- The little finger lies on this part while a groomer works the shears; it stands out behind the finger ring.
- Datum: the face of the ring's boss, 4.4 mm across.
- Hole in the boss: M3 × 0.35, 4.3 mm deep, with a 3.3 mm countersunk mouth. It opens into the ring, where a soft insert lies, so nothing may come through.
- Room: about 19 mm beyond the boss before the shears outgrow the 195 mm allowed them. Their points lie 93 mm ahead of the pivot and the boss 83 mm behind it.
- Load: a 30 N sideways knock at the outer end, without bending.
- It must be smooth to skin and not snag the pocket.
- Wet hair, shampoo, disinfectant.
- Two on each pair of shears: 8,000 a year.

A sideways knock bends a screwed-in pin hardest where its thread begins. I give that place a round relief of 0.5 mm radius and 2.5 mm core. At 30 N on the end the stress is 30 × 19.5 / 1.53 = 380 MPa, so the 420 stainless is quenched and tempered tough rather than fully hard.

The rest is turned from bar, with thread, waist and round end in one set-up. It stands 19 mm out, which takes up all the room allowed, so it can't grow longer. The foot matches the 4.4 mm boss so that no step catches hair.

From there it narrows to a 2.8 mm waist, where the finger lies, and swells to a 4.6 mm ball that won't snag. The threaded end is 4.1 mm long and stops 0.2 mm short of the insert.

The model, in CadQuery:

```python
"""Finger rest."""

from math import asin, cos, degrees, radians, sin
import cadquery as cq

RELIEF_DEPTH = 0.25
BOSS_D = 4.4
REST_L, REST_BALL, REST_FLARE, REST_NECK, REST_WAIST = 19, 4.6, 13, 2.8, 8
REST_M, REST_THREAD, COVE_R = 3, 4.1, 0.5  # M3 x 0.35 with a round relief


def arc_point(center, r, angle):
    """Point on a circle, at an angle in degrees."""
    return (center[0] + r * cos(radians(angle)), center[1] + r * sin(radians(angle)))


def rest_flank():
    """From the foot through a waist to the round end."""
    ball = (0, REST_L - REST_BALL / 2)
    return (
        cq.Workplane("XZ")
        .moveTo(BOSS_D / 2, 0)
        .threePointArc((REST_NECK / 2, REST_WAIST), arc_point(ball, REST_BALL / 2, -REST_FLARE))
        .threePointArc(arc_point(ball, REST_BALL / 2, (90 - REST_FLARE) / 2), (0, REST_L))
    )


r, core = REST_M / 2, REST_M / 2 - RELIEF_DEPTH
cove = (core + COVE_R, -COVE_R)
cove_end = 270 - degrees(asin(1 - RELIEF_DEPTH / COVE_R))

rest = (
    rest_flank()
    .lineTo(0, -REST_THREAD)
    .lineTo(core, -REST_THREAD)
    .lineTo(r, -REST_THREAD + RELIEF_DEPTH)
    .lineTo(*arc_point(cove, COVE_R, cove_end))
    .threePointArc(arc_point(cove, COVE_R, (90 + cove_end) / 2), (cove[0], 0))
    .close()
    .revolve(360, (0, 0, 0), (0, 1, 0))
)

result = rest
```
